This connector joins a prosthetic knee to the socket above it. Its datum is the centre of the knee's 25 mm dome radius. A square pyramid, 17 mm across at its top at 35 mm, stands on that dome with flanks undercut by 14°. Four M8 x 16 set screws must meet the flanks squarely at a height of 29.5 mm, and the connector must tilt 7° any way before they are tightened to 15 Nm. Above, the socket's anchor has an M36 x 1.5 internal thread from 39.5 to 80 mm. A lock ring with a 39.7 mm bore, 12 mm high, needs a shoulder at 39 mm. At each step of a 150 kg wearer, 1,470 N and up to 176 Nm of bending pass through, in sweat and rain. We need 2,500 a year.

All main faces share one axis, so I turn the part from 7075 bar, tap the four slanted screw holes in a jig and anodise it. A spherical seat from 14.5 to 18 mm radius rests on the dome. The 29 mm cavity gives the pyramid room to tilt. The body is 47 mm across there, which leaves the M8 screws about 9 mm of thread.

The weak place is the thread's relief over the shoulder, 33.8 mm across. With the 29 mm cavity carried straight through, 176 Nm would give 101 MPa there, too near the 160 MPa that this alloy endures in a long life when smooth and bare. I narrow the bore to 20 mm between 38 and 50 mm, which brings it down to 53 MPa. Above that it widens again to save weight. The relief is 4 mm wide with 2 mm radii, so it adds no sharp notch.

The M36 thread starts above the relief, at 43 mm, and runs up to the anchor's top at 80 mm.

CAD program (build123d, mm):

```python
"""Socket receiver."""

import math
from collections import namedtuple
from build123d import *

Bore = namedtuple("Bore", "at way d depth kind pitch drilled lead slope", defaults=("drill", 0, 0, 0, 45))


def tan(degrees):
    return math.tan(math.radians(degrees))


KNEE_Z = 512
KNEE_DOME = 8  # centre of the upper dome, over the knee's origin


def spot(plane, x, y, z=0):
    """A point of a plane, in the coordinates that the plane lies in."""
    return tuple(plane.from_local_coords((x, y, z)))


SOCKET_BOTTOM, SOCKET_FLOOR = 571, 600
LOCK_RING_H = 12
SOCKET_THREAD = 36
DOME_R = 25
PYRAMID_TOP = 35
PYRAMID_W = 17
FLANK = 14
CAVITY_R = 14.5
SEAT_R = 18
SET_SCREW_Z = 29.5
RECEIVER_TOP = SOCKET_BOTTOM - LOCK_RING_H - KNEE_Z - KNEE_DOME
RECEIVER_D = 47


def dome(r):
    return math.sqrt(DOME_R**2 - r**2)


def flank_x(z):
    return PYRAMID_W / 2 - (PYRAMID_TOP - z) * tan(FLANK)


FLANKS = [Plane(Rot(0, 0, 90 * k) * Pos(flank_x(SET_SCREW_Z), 0, SET_SCREW_Z) * Rot(0, 90 + FLANK, 0)) for k in range(4)]
RECEIVER_HOLES = [Bore(spot(p, 0, 0, 17), tuple(-p.z_dir), 8, 13.5, "tap", 1.25, 15.5) for p in FLANKS]
SEAT = [(CAVITY_R, dome(CAVITY_R)), (SEAT_R, dome(SEAT_R), DOME_R), (19.5, dome(SEAT_R))]
STUB_TOP = SOCKET_FLOOR - KNEE_Z - KNEE_DOME
WAIST_D, WAIST_Z = 20, (38, 50)  # the receiver's bore narrows behind the relief and the first turns of its thread
WAIST = [(CAVITY_R, WAIST_Z[1] + 6), (WAIST_D / 2, WAIST_Z[1]), (WAIST_D / 2, WAIST_Z[0]), (CAVITY_R, PYRAMID_TOP)]
RECEIVER = [*SEAT, (RECEIVER_D / 2, 30, -22), (RECEIVER_D / 2, RECEIVER_TOP - 5), (RECEIVER_D / 2 - 2, RECEIVER_TOP, -7.5), (SOCKET_THREAD / 2, RECEIVER_TOP),
            (SOCKET_THREAD / 2, STUB_TOP - 1), (SOCKET_THREAD / 2 - 1, STUB_TOP), (CAVITY_R, STUB_TOP), *WAIST]
RECEIVER_RELIEF = (33.8, RECEIVER_TOP, RECEIVER_TOP + 4)  # grooves and reliefs: root diameter, from, to


def corners(points):
    """The edges round a polygon whose corners (u, v, radius) may be rounded: (start, end) or (start, middle, end)."""
    flat, runs = [Vector(p[0], p[1]) for p in points], []
    for k, p in enumerate(points):
        here = flat[k]
        if len(p) < 3:
            runs.append((here,))
            continue
        a, b = (flat[k - 1] - here).normalized(), (flat[(k + 1) % len(flat)] - here).normalized()
        half = math.acos(a.dot(b)) / 2
        reach, rise = p[2] / math.tan(half), p[2] / math.sin(half) - p[2]
        runs.append((here + a * reach, here + (a + b).normalized() * rise, here + b * reach))
    edges = []
    for run, following in zip(runs, runs[1:] + runs[:1]):
        edges += [run] * (len(run) == 3) + [(run[-1], following[0])] * ((run[-1] - following[0]).length > 1e-6)
    return edges


def sketch_of(plane, edges, grow=0):
    with BuildSketch(plane) as sketch:
        with BuildLine():
            for edge in edges:
                (ThreePointArc if len(edge) == 3 else Line)(*edge)
        make_face()
        if grow:
            offset(amount=grow)
    return sketch.sketch


def outline(plane, points, grow=0):
    return sketch_of(plane, corners(points), grow)


def turned(profile, mode=Mode.ADD):
    """A profile (radius, z) revolved about z. A third number is the radius of the arc that leads to that point."""
    with BuildSketch(Plane.XZ) as sketch:
        with BuildLine():
            for a, b in zip(profile, [*profile[1:], profile[0]]):
                if len(b) == 3:
                    RadiusArc(a[:2], b[:2], b[2])
                else:
                    Line(a[:2], b)
        make_face()
    revolve(sketch.sketch, Axis.Z, mode=mode)


def drill_body(hole):
    """What a hole takes away; drilled and reamed holes and the core holes of small threads end in the drill's point."""
    r, core, depth = hole.d / 2, (hole.d - hole.pitch) / 2, hole.drilled or hole.depth
    point = 0.6 * core * (hole.kind in ("drill", "ream", "tap") and hole.d < 12)
    steps = [(0, 0), *[(r + hole.lead, 0)] * bool(hole.lead), (r, hole.lead / tan(hole.slope)), (r, hole.depth), *[(core, hole.depth), (core, depth)] * bool(hole.drilled), (0, depth + point)]
    section = Face(Wire.make_polygon([(u, 0, v) for u, v in steps]))
    return Plane(hole.at, z_dir=hole.way).location * Solid.revolve(section, 360, Axis.Z)


def machine(*holes):
    """Cuts holes, those that lie apart together."""
    batches = []
    for body in map(drill_body, holes):
        box = body.bounding_box(optimal=False)
        apart = lambda other: any(a > b for a, b in zip((*box.min, *other.min), (*other.max, *box.max)))
        batch = next((b for b in batches if all(apart(other) for _, other in b)), None)
        if batch is None:
            batches.append(batch := [])
        batch.append((body, box))
    for batch in batches:
        add([body for body, _ in batch], mode=Mode.SUBTRACT)


profile = RECEIVER
grooves = ()
holes = RECEIVER_HOLES
reliefs = [RECEIVER_RELIEF]

with BuildPart() as piece:
    turned(profile)
    for root, z0, z1 in grooves:
        turned([(root / 2, z0), (40, z0), (40, z1), (root / 2, z1)], Mode.SUBTRACT)
    for root, z0, z1 in reliefs:
        r = (z1 - z0) / 2
        revolve(outline(Plane.XZ, ((root / 2, z0, r), (40, z0), (40, z1), (root / 2, z1, r))), Axis.Z, mode=Mode.SUBTRACT)
    machine(*holes)

result = piece.part
```
